- Upright rail on the right side of a press; two switch brackets slide on it and are clamped by hand.
- Datum: the rail's mid-height; distances outward are from the frame's side.
- Carried by two round standoffs at 225 above and below the middle. Each is 25 in diameter up to 69.5 out, then a 16 spigot up to 98 out, with an M8 screw through its centre from outside.
- Brackets lie against the face toward the operator. Each has an M6 knob that pulls a loose nut, 22 wide, 30 high and 10 thick, against the inside of that face. A 6 mm pin, 32 below the knob, keeps the bracket upright.
- Knobs must reach from 135 below the middle to 104 above.
- Load: two small switches and a hand's push.
- 360 a year, indoors.

The nuts need a hollow rail with a slot in one face, so I start from square tube, 30 x 30 x 2, in S235. Its 26 inside lets the 22 nut slide but not turn. It is sawn to 500, and the open ends let the nuts in.

The slot is 6.4 wide, for the M6 screw and the 6 mm pin. Its end centres lie 167 either side of the middle: the lowest knob at -135 puts its pin at exactly -167, and the top has travel to spare. The nut overlaps the wall by 7.8 on each side.

Screwing through a thin tube would crush it. So the wall nearer the frame has 16.5 holes, and the spigots pass through to back the outer wall, which has 9 mm holes for the screws. Slot and holes are machined, then the rail is powder coated.

The model, in FreeCAD:

```python
"""Switch rail. The origin is the rail's centre, 85 out from the frame's side; +X points away from the frame, -Y toward the operator."""

import FreeCAD as App
import Part
from FreeCAD import Vector

RAIL_Y = 240
RAIL_Z = 1160
RAIL_L = 500
RAIL_W = 30
RAIL_WALL = 2
RAIL_R = 3
RAIL_SLOT = (334, 6.4)
STANDOFF_PITCH = 450
SPIGOT_D = 16
CLEAR = {4: 4.5, 5: 5.5, 6: 6.6, 8: 9, 10: 11, 12: 13.5}

STANDOFFS = [(RAIL_Y, RAIL_Z + k * STANDOFF_PITCH / 2) for k in (-1, 1)]


def square_bar(width, radius):
    bar = Part.makeBox(width, width, RAIL_L, Vector(-width / 2, -width / 2, -RAIL_L / 2))
    upright = [e for e in bar.Edges if e.BoundBox.ZLength > RAIL_L / 2]
    return bar.makeFillet(radius, upright)


bore = square_bar(RAIL_W - 2 * RAIL_WALL, RAIL_R - RAIL_WALL)

r = RAIL_SLOT[1] / 2
h = RAIL_SLOT[0] / 2
outline = Part.Wire([
    Part.LineSegment(Vector(r, 0, -h), Vector(r, 0, h)).toShape(),
    Part.Arc(Vector(r, 0, h), Vector(0, 0, h + r), Vector(-r, 0, h)).toShape(),
    Part.LineSegment(Vector(-r, 0, h), Vector(-r, 0, -h)).toShape(),
    Part.Arc(Vector(-r, 0, -h), Vector(0, 0, -h - r), Vector(r, 0, -h)).toShape(),
])
slot = Part.Face(outline).extrude(Vector(0, -RAIL_W, 0))

result = square_bar(RAIL_W, RAIL_R).cut(bore).cut(slot)

for _, z in STANDOFFS:
    hole = Part.makeCylinder(
        CLEAR[8] / 2, 2 * RAIL_W, Vector(-RAIL_W, 0, z - RAIL_Z), Vector(1, 0, 0)
    )
    spigot = Part.makeCylinder(
        (SPIGOT_D + 0.5) / 2, RAIL_W / 2, Vector(0, 0, z - RAIL_Z), Vector(-1, 0, 0)
    )
    result = result.cut(hole).cut(spigot)

Part.show(result)
```
